Inside an actuator's hollow rod, the free tip of the turning screw needs steadying. The same piece is the buffer at full extension.

Take as datum the face of a 20 mm steel washer fixed at the screw's tip. From there back, the screw has a neck 12.4 mm across and 4.3 mm long, and then its 16 mm thread. The rod's bore is 22 mm and slides past without turning, while the screw turns at about 220 rpm.

At full stroke a bronze nut arrives and must stop 4 mm from the washer. Its flat front face spans 17 to 21.8 mm diameter and presses with up to 3,500 N. All of it runs in grease, from -25 to +65 °C. We need 10,000 a year, and nothing may scratch the rod's bore.

A plain acetal ring does both jobs: it slides on steel and doesn't scratch it. It is 4 mm thick, as the stop requires, which leaves 0.3 mm of float on the neck. The 12.6 mm bore lets it turn freely, so it can stand still with the rod while the screw spins.

The outside is 21.3 mm, 0.35 mm a side clear of the rod, so it touches only when the tip wanders. At the stop the nut bears on about 126 mm², so 3,500 N gives 28 MPa in compression.

It is injection moulded, and the gate's position matters. Both flat faces bear at the stop, and the rim may touch the rod. So the gate goes on a flat, 0.6 mm deep, cut into the rim. That puts it 0.95 mm from the rod's bore, where a small vestige can't scrape.

The model, in OpenSCAD:

```openscad
// Tip guide.

$fn = 96;

INNER_DRAFT = 1.5;
NECK_D = 12.4;
TIP_GUIDE_D = 21.3;
TIP_GUIDE_L = 4;
GATE_FLAT = 0.6;  // on the tip guide's rim, it keeps the gate's vestige off the rod's bore

eps = 0.01;

// The half section of a round piece, ready to revolve.
module section(profile) {
    polygon([for (p = profile) [p[0] / 2, p[1]]]);
}

bore = NECK_D + 0.2;

module guide() {
    rotate_extrude()
        section([
            [bore, 0], [TIP_GUIDE_D - 0.1, 0], [TIP_GUIDE_D, TIP_GUIDE_L], [bore + 0.1, TIP_GUIDE_L]
        ]);
}

flat_x = TIP_GUIDE_D / 2 - GATE_FLAT;

module gate() {
    slope = tan(INNER_DRAFT);
    rotate([90, 0, 0])
        linear_extrude(TIP_GUIDE_D, center = true)
            polygon([
                [flat_x - (TIP_GUIDE_L + eps) * slope, -eps],
                [TIP_GUIDE_D, -eps],
                [TIP_GUIDE_D, TIP_GUIDE_L + eps],
                [flat_x + eps * slope, TIP_GUIDE_L + eps]
            ]);
}

difference() {
    guide();
    gate();
}
```
